This shelf closes the top of a battery rack and carries the electrical gear above it. Datum: the rack's middle on the shelf's upper face; x right, y rearward.

- Rack: four uprights, 522 x 448 mm outside, welded to the underside.
- Room: x = -365 to 450. The rack with its shelf is lowered through the cabinet's open top, which ends at x = 431.
- Mounting plate with inverter, 25 kg: M6 screws from above at x = -308 and 372, y = -81.
- Busbar insulators: M8 studs at x = ±202 and ±330, y = 154.
- Battery cables rise at x = ±287, y = 0, through grommets for 40 mm holes.
- Six cables cross from left to right, 16 mm apart from y = 42. They need ties at several places.
- A thin loom runs along the rear flange, and forward over the shelf at x = -335.
- The left rack's shelf is the mirror image, with one more cable hole. It carries up to eleven cables, 16 mm apart from y = -38, and an earth bar on M6 screws at x = ±100, y = 204. Cables also rise past its front and rear flanges.
- Nuts below cannot be reached.
- Air must pass up and down: at least 0.035 m² open.
- Dry interior of an outdoor cabinet. 200 a year.

Gear, cables and air all share this sheet, so many of its holes do two jobs. It is 2 mm cold-rolled steel, turret punched, folded and powder coated; the dry interior does not call for zinc. Punching also forms the tapped collars, which replace nuts that nobody could reach.

The pan is 790 x 472 mm, with 35 mm flanges turned down all round. Its right side overhangs the rack by 166 mm. Half the gear's weight there, 125 N at 111 mm, bends the section at 13.9 N m / 1.5 cm³ = 9 MPa.

Rows of 76 x 7 mm slots, 16 mm apart, leave a 9 mm bridge under each cable for a tie. With thirteen 90 x 11 mm slots at the front they open 0.042 m². Smaller slots in the rear flange hold cables that run along the back. Two further M6 collars stand at x = ±100, y = 204.

The part in CadQuery (millimetres):

```python
"""Right shelf."""

import cadquery as cq

PLATE = 2
GLAND_AT = (-560, 710)
MAINS_D, SMALL_CABLE_D = 17.7, 11.6
SITE_CABLES = {"load": (-90, MAINS_D), "alarm": (-30, SMALL_CABLE_D), "grid": (30, MAINS_D), "solar": (90, SMALL_CABLE_D)}  # x on the gland plate, diameter
RACK_X = 365
RACK_Y = 152
RACK_W = 522
RACK_D = 448
RACK_MID = RACK_Y + RACK_D / 2
SHELF_Z, SHELF, SHELF_X, AIR_SLOT_Y = 1500, (790, 472, 35), 397, 170
FEED_X = RACK_W / 2 + 26
BUS_X = 266
BUS_Y = 530
BUS_PITCH = 32
EARTH_BAR_AT = (RACK_X, 580)
EARTH_BAR_SCREW = 100
LANE_Y, LANE_PITCH, REAR_TIE_Z = 338, 16, SHELF_Z - 20  # cables lie on the bridges between the shelf's slots
BUS_TIE_X = 350
RISER_X, TRUNK_X = {"earth": 35, "supply": 430, "tap": 723}, (80, 200, 330, 500, 670)  # ties on a shelf's rear flange, across it and along it
MOUNT_Y = 275
MOUNT_FLANGE = 40
MOUNT_SCREW_X = (-340, 340)
MOUNT_SCREW_Y = MOUNT_Y + MOUNT_FLANGE / 2
LOOM_X = 30
LOOM_TIE_Y = (580, 380)
FRAME_TIE = (-765, 1400)
TIE_SLOTS = 10


def about(size, middle=0):
    return middle - size / 2, middle + size / 2


def pan_fold(across, along, high, t):
    """One half of a pan: its floor, with the walls at -x and +x."""
    relief = 3 * t
    base = cq.Workplane("XY", origin=(0, 0, -high))
    centered = (True, True, False)
    inside = base.box(across - 2 * t, along - 4 * t, high - t, centered=centered).edges("|Y and >Z").fillet(t)
    ears = base.pushPoints([(x, 0) for x in about(across - t)]).box(t, along - 2 * (t + 0.2), high - relief, centered=centered)
    return (
        base.box(across, along - 4 * t, high, centered=centered)
        .edges("|Y and >Z")
        .fillet(2 * t)
        .cut(inside)
        .union(ears)
    )


def pan(length, width, high, t):
    """A folded pan with relieved corners, its outer face up at z = 0."""
    return pan_fold(length, width, high, t).union(pan_fold(width, length, high, t).rotate((0, 0, 0), (0, 0, 1), 90))


def floor_slots(points, length, width, angle=0):
    return cq.Workplane("XY").pushPoints(points).slot2D(length, width, angle).extrude(-PLATE)


def flange_slots(y, points, length, width, angle=0):
    return cq.Workplane("XZ", origin=(0, y + PLATE, 0)).pushPoints(points).slot2D(length, width, angle).extrude(2 * PLATE)


def collars(body, points, d, t):
    """Drawn and tapped collars. The points lie on the face that the screw enters."""
    length = t + min(t, 0.4 * d, 1.5)
    places = cq.Workplane("XY").pushPoints(points)
    return body.union(places.circle((d + t) / 2).extrude(-length)).cut(places.circle(d / 2).extrude(-length))


def bus_studs(side):
    """The x of a busbar's bolts from the middle of its rack: insulator, three lugs, insulator. Side -1 is the plus bar."""
    return [side * (BUS_X + (2 - k) * BUS_PITCH) for k in range(5)]


middle, mount_y = SHELF_X - RACK_X, MOUNT_SCREW_Y - RACK_MID
ladder = [(x - RACK_X, LANE_Y + (k - 0.5) * LANE_PITCH - RACK_MID) for k in range(12) for x in (85, 200, 300, 400, 500)[k < 5 :]]
bus_ties = [(BUS_TIE_X - RACK_X, y - RACK_MID) for y in about(LANE_PITCH, BUS_Y)]
loom_ties = [(x - RACK_X, y - RACK_MID) for x in about(TIE_SLOTS, LOOM_X) for y in LOOM_TIE_Y]
risers = [*RISER_X.values(), *[-GLAND_AT[0] - x for x, _ in SITE_CABLES.values()]]
trunk_ties = [(x - RACK_X, z - SHELF_Z) for x in TRUNK_X for z in about(TIE_SLOTS, REAR_TIE_Z)]
riser_ties = [(a, REAR_TIE_Z - SHELF_Z) for x in risers for a in about(LANE_PITCH, x - RACK_X)]
frame_ties = [(x, REAR_TIE_Z - SHELF_Z) for x in about(LANE_PITCH, -FRAME_TIE[0] - RACK_X)]

shelf = (
    pan(*SHELF, PLATE)
    .translate((middle, 0, 0))
    .cut(floor_slots([((i - 6) * 30, -AIR_SLOT_Y) for i in range(13)], 90, 11, 90))  # air
    .cut(floor_slots(ladder + bus_ties, 76, 7))  # air and cable ties
    .cut(floor_slots(loom_ties, 14, 4, 90))
    .cut(flange_slots(SHELF[1] / 2, trunk_ties, 14, 4))
    .cut(flange_slots(SHELF[1] / 2, riser_ties, 14, 4, 90))
    .cut(flange_slots(-SHELF[1] / 2, frame_ties, 14, 4, 90))
    .cut(cq.Workplane("XY").pushPoints([(-FEED_X, 0), (FEED_X, 0)]).circle(20).extrude(-PLATE))
)
shelf = collars(shelf, [(middle + x, mount_y) for x in MOUNT_SCREW_X], 6, PLATE)
shelf = collars(shelf, [(s * EARTH_BAR_SCREW, EARTH_BAR_AT[1] - RACK_MID) for s in (-1, 1)], 6, PLATE)
shelf = collars(shelf, [(x, BUS_Y - RACK_MID) for s in (-1, 1) for x in bus_studs(s)[::4]], 8, PLATE)

result = shelf
```
